Two of these carry the rocking rear axle of an indoor robot car, one at each end of its pivot, so 2,000 a year.

Take the outer face of the axle carrier's steel ear as z = 0. The ear has a 5.4 mm hole with an M4 nut pressed in from behind. An M4 button-head screw, head 7.6 mm across, clamps the journal to the ear at 2 N m. The journal runs in a plastic bush with an 8 mm bore, whose flange is 15 mm across and has its outer face at z = 8. The bush stays still and the journal swings 3.5 degrees each way.

The journal also has to keep the axle from shifting lengthwise, with 0.25 mm of play at each end. It carries 20 N across and up to 16 N along the pivot. Nobody will oil it.

Small swings under 20 N on a dry plastic bush need a smooth, rust-free surface more than strength. Free-cutting brass gives that straight from the lathe, drilled and parted from bar.

The running diameter is 7.94 mm, which leaves 0.06 mm in the bush. The length to the head is 8.25 mm, so the head stands 0.25 mm off the flange. The head is 14 mm across and 1.5 mm thick; it covers most of the flange for end thrust and gives the screw a seat.

Clamping decides the wall. At 2 N m an M4 screw pulls about 2,500 N. With a 4.2 mm bore the body has 35.7 mm² and sees 70 MPa. At the ear, between the 5.4 mm hole and the 0.3 mm chamfer, 19.4 mm² is left, or 129 MPa. A larger bore would thin the body for no gain.

The part in build123d (millimetres):

```python
"""Pivot journal. It seats on the carrier's ear at z = 0; the head bears on the bush's flange."""

from build123d import *

UP = (Align.CENTER, Align.CENTER, Align.MIN)
EDGE_BREAK = 0.3
CARRIER_W = 50
SADDLE_CHANNEL = 65
SADDLE_L = SADDLE_CHANNEL - 1  # over the milled faces on which the bushes' flanges seat
PIVOT_BUSH = (8, 10, 5.5, 15, 1)  # bore, outside, length, flange and its thickness; dry-running
PIVOT_PLAY = 0.5
PIVOT_SCREW = 4  # tightened to 2 N m, it clamps the journal's end on the bare steel of the carrier's ear
JOURNAL_D, JOURNAL_BORE, JOURNAL_HEAD_D, JOURNAL_HEAD_T = PIVOT_BUSH[0] - 0.06, PIVOT_SCREW + 0.2, 14, 1.5
JOURNAL_L = (SADDLE_L - CARRIER_W + PIVOT_PLAY) / 2 + PIVOT_BUSH[4]

with BuildPart() as journal:
    Cylinder(JOURNAL_D / 2, JOURNAL_L, align=UP)
    with Locations((0, 0, JOURNAL_L)):
        Cylinder(JOURNAL_HEAD_D / 2, JOURNAL_HEAD_T, align=UP)
    ends = journal.edges().filter_by(GeomType.CIRCLE).group_by(Axis.Z)
    chamfer(ends[0] + ends[-1], EDGE_BREAK)
    Hole(JOURNAL_BORE / 2)

result = journal.part
```
